A depth camera looks out of a robot's column through an upright slot. It must be held behind its window. Depth runs inward from the inner face of the column's front sheet, and heights are from the slot's middle.

- Front sheet: 1.5 mm steel, painted later. No fixing may show outside.
- Window: 42 mm wide, 114 mm high and 2 mm thick, glued to the sheet round the slot. It goes in after this part, from above.
- Camera: 25 mm wide, 25 mm deep, 90 mm high, 72 g. Its front stands 1 mm behind the window. Two M3 threads in its back lie 22.5 mm above and below the middle.
- The camera must come out from inside for service, and keep its aim while the robot drives over joints.
- Room in the finished column: 110 mm to each side, 70 mm up, 140 mm down and 75 mm deep. The front sheet gets its window and camera before it goes on the column.
- 120 a year.

The camera is screwed from its back, and the window has to slide in between it and the sheet. A hat-shaped bracket bridges both.

I laser cut and fold it from 1.5 mm DC01, which welds to the front sheet. Two feet, reaching 48 mm from the middle, take tacks on the inside, so no screw shows. The hat is 52 mm wide inside, which leaves 5 mm at each side of the window. It is open at top and bottom, so window and camera go in from above while the sheet is off the column. For service in the column the camera comes out downward, with its lead and both screws off: it clears the bracket after 77 mm, when its lower end is 122 below the slot's middle, and there are 140. Upward it would need the same 122, and there are only 70.

Its back stands 28 mm in: 2 for the window, 1 of gap and 25 for the camera. Two 3.4 mm holes, 45 mm apart, take the M3 screws from behind. The bracket is 64 mm high, enough to support the camera round both screws, and its two folded sides keep the 72 g steady. It is coated together with the front sheet.

The part in FreeCAD (millimetres):

```python
"""Camera bracket. Its feet lie on y = 0."""

import FreeCAD as App
import Part
from FreeCAD import Vector

CLEAR = {3: 3.4, 4: 4.5, 5: 5.5, 6: 6.6, 8: 9, 10: 11}  # ISO 273 medium
PANEL_T = 1.5
CAMERA = 25
WINDOW_T = 2
SIDES = (-1, 1)


def fold(z, points, t, length, r=None):
    """Bent sheet: points run along one face, the metal lies to their left; r is the inner radius."""
    spots, r = [Vector(x, y, z) for x, y in points], r or t
    ways = [(b - a).normalize() for a, b in zip(spots, spots[1:])]
    near, far = [], []
    for spot, u, v in zip(spots, ways[:1] + ways, ways + ways[-1:]):
        turn = u.cross(v).z
        radii = (0, 0) if abs(turn) < 1e-6 else (r + t, r) if turn > 0 else (r, r + t)
        inner = spot + Vector(-u.y - v.y, u.x + v.x, 0) * (t / (1 + u.dot(v)))
        near.append((spot, radii[0]))
        far.append((inner, radii[1]))
    corners = near + far[::-1]
    outline = [p for p, radius in corners]
    sheet = Part.Face(Part.makePolygon(outline + outline[:1])).extrude(Vector(0, 0, length))
    for bend in (r, r + t):
        middles = [p + Vector(0, 0, length / 2) for p, radius in corners if radius == bend]
        edges = [e for e in sheet.Edges
                 if any(e.CenterOfMass.distanceToPoint(m) < 1e-4 for m in middles)]
        sheet = sheet.makeFillet(bend, edges)
    return sheet


CAMERA_BACK = WINDOW_T + 1 + CAMERA

bracket = fold(-32, [(-48, 0), (-26, 0), (-26, CAMERA_BACK), (26, CAMERA_BACK), (26, 0), (48, 0)], PANEL_T, 64)
for s in SIDES:
    bracket = bracket.cut(
        Part.makeCylinder(CLEAR[3] / 2, PANEL_T, Vector(0, CAMERA_BACK, s * 22.5), Vector(0, 1, 0)))

result = bracket
Part.show(result)
```
